This plate closes the centre frame of a tracked model excavator and carries everything that turns above it. One per machine, 100 a year, used in damp soil.

The datum is the turning axis, x lengthways.
- The frame below is 172 × 156 mm, with M3 threads at x ±53 and ±83, y ±66. Two beam tunnels, 24.6 mm wide at x ±68, are open on top. A beam can press up with 360 N at a tunnel's mouth, y ±78.
- Above stands a hub with a 104 mm foot, six M4 threads on a 56 mm circle from 0°, and two 4 mm dowels on the same circle at 30° and 210°. It brings 130 N m of tilting moment and 19 N m of torque.
- A 23.95 mm oil spindle passes through the centre. Its 4 mm flange hangs below on three M3 screws, on a 31 mm circle from 0°.
- Two towing eyes sit on the front edge, x −90, y ±38.

A flat plate does all of this, so I laser-cut it from 5 mm mild steel, which also lets the towing eyes be welded on.

The beams push it up over their tunnels. Between screws 30 mm apart, 360 N gives 360 × 30 / 4 = 2.7 N m. A 24 mm strip has 24 × 5² / 6 = 100 mm³, so it sees 27 MPa. Five millimetres also gives the spindle's M3 screws a thread in the plate itself, with no nuts.

The plate is 180 × 156 mm and reaches the eyes at x −90. Lengthways the hub's foot ends over the tunnels' inner walls, so the tilting moment goes into the frame over a short span. Sideways the plate spans the 100 mm between these walls, and its strength there under the full moment is to be tested.

The dowels take the torque: 19,000 / (2 × 28) = 340 N each. Their holes are reamed together with the hub's. The M4 holes are 4.5 mm and the M3 clearance holes 3.4 mm. The centre hole is 24.3 mm and clears the spindle.

The model, in CadQuery:

```python
"""Top plate."""

import math
import cadquery as cq

CLEAR = {1.6: 1.8, 2: 2.4, 2.5: 2.9, 3: 3.4, 4: 4.5, 5: 5.5}  # ISO 273


def polar(radius, degrees, centre=(0, 0)):
    return centre[0] + radius * math.cos(math.radians(degrees)), centre[1] + radius * math.sin(math.radians(degrees))


def ring_of(diameter, count, start=0, centre=(0, 0)):
    return [polar(diameter / 2, start + k * 360 / count, centre) for k in range(count)]


def row(count, pitch, middle=0):
    return [middle + (k - (count - 1) / 2) * pitch for k in range(count)]


TUB_X = 86
TUB_Y = 78
TUB_WALL = 6
TOP_THICK = 5
TUB_SCREWS = [(x, y) for x in (TUB_WALL / 2 - TUB_X, -53, 53, TUB_X - TUB_WALL / 2) for y in row(2, 132)]
HUB_SCREWS = ring_of(56, 6)
HUB_DOWELS = ring_of(56, 2, 30)
DOWEL = (4, 8)
SWIVEL_D = 24
SWIVEL_SCREWS = ring_of(31, 3)

result = (
    cq.Workplane("XY")
    .box(2 * (TUB_X + 4), 2 * TUB_Y, TOP_THICK, centered=(True, True, False))
    .edges("|Z")
    .fillet(3)
    .faces(">Z")
    .workplane(origin=(0, 0, 0))
    .pushPoints(TUB_SCREWS)
    .hole(CLEAR[3])
    .pushPoints(HUB_DOWELS)
    .hole(DOWEL[0])
    .pushPoints(HUB_SCREWS)
    .hole(CLEAR[4])
    .pushPoints(SWIVEL_SCREWS)
    .hole(3)
    .pushPoints([(0, 0)])
    .hole(SWIVEL_D + 0.3)
)
```
